- Three of these join two plastic housings side by side into one device; 150,000 a year.
- Datum: the plane where the housings touch.
- Each housing wall has its inner face 2.4 from the datum. Its outer face is recessed 0.8 round the slot, over at least 10.6 x 4.
- Slots: 8 x 3, corners 0.5, in line through both walls.
- Room behind each slot: free to 9 from the datum. Just past that, live copper runs behind the lowest slot.
- Fitting: pressed by hand into one housing first, where it must stay put, then the second housing is pressed on. No tools, and never taken apart.
- Load: up to 80 N of shear between the housings, if a hand pushes on one side only. One clip should be able to take it all.
- Live parts at 690 V inside the housings.

It has to hold in the first housing before the second arrives, so I make it a double anchor with a flange in the middle. The flange is 10 long and 1.55 thick and lies in the two 0.8 recesses, so the housings still close.

At each end two arms point back toward the wall. They spread to 9.2 behind the 8 mm slot, with about 0.2 of play. Each arm is 0.8 thick and 4.65 long and bends 0.6 on the way in: 1.5 x 0.8 x 0.6 / 4.65² = 3.3 % strain. Unfilled PA6 stands that once, where a glass-filled grade might crack. The V0 grade suits the live parts nearby.

A plug of 7.8 x 2.5 in the slots takes the shear, 80 / 19.5 = 4 MPa even on one clip.

The outline is the same through its whole thickness, so a two-plate mould makes it without slides.

The model, in OpenSCAD:

```openscad
// Joining clip. A double anchor: its flange lies between the poles, and two arms at each end spread behind a side wall.

$fn = 96;

SIDE_WALL = 2.4;
CHIMNEY_DEPTH = 0.8;
JOINER_SLOT = [8, 3];
JOINER_HALF = 8.5;
JOINER_FLANGE = 10;
JOINER_BARB = 0.6;
JOINER_ARM = 0.8;

edge = JOINER_SLOT[0] / 2;
end = JOINER_HALF;
root = JOINER_HALF - 1.2;
barb = edge + JOINER_BARB;
shoulder = edge - 0.3;

module arm() {
    polygon([
        [root, 0], [end, 0], [end, edge - 1], [root, shoulder], [SIDE_WALL + 0.25, barb],
        [SIDE_WALL + 0.15, barb - JOINER_ARM], [root, shoulder - JOINER_ARM]
    ]);
}

module clip() {
    linear_extrude(height = 2 * (JOINER_SLOT[1] / 2 - 0.25), center = true)
        union() {
            for (x = [0, 1], y = [0, 1])
                mirror([x, 0, 0]) mirror([0, y, 0]) arm();
            square([2 * end, 3.8], center = true);  // stem
            square([3.1, 2 * edge - 0.2], center = true);  // plug in both slots
            square([2 * CHIMNEY_DEPTH - 0.05, JOINER_FLANGE], center = true);
        }
}

clip();
```
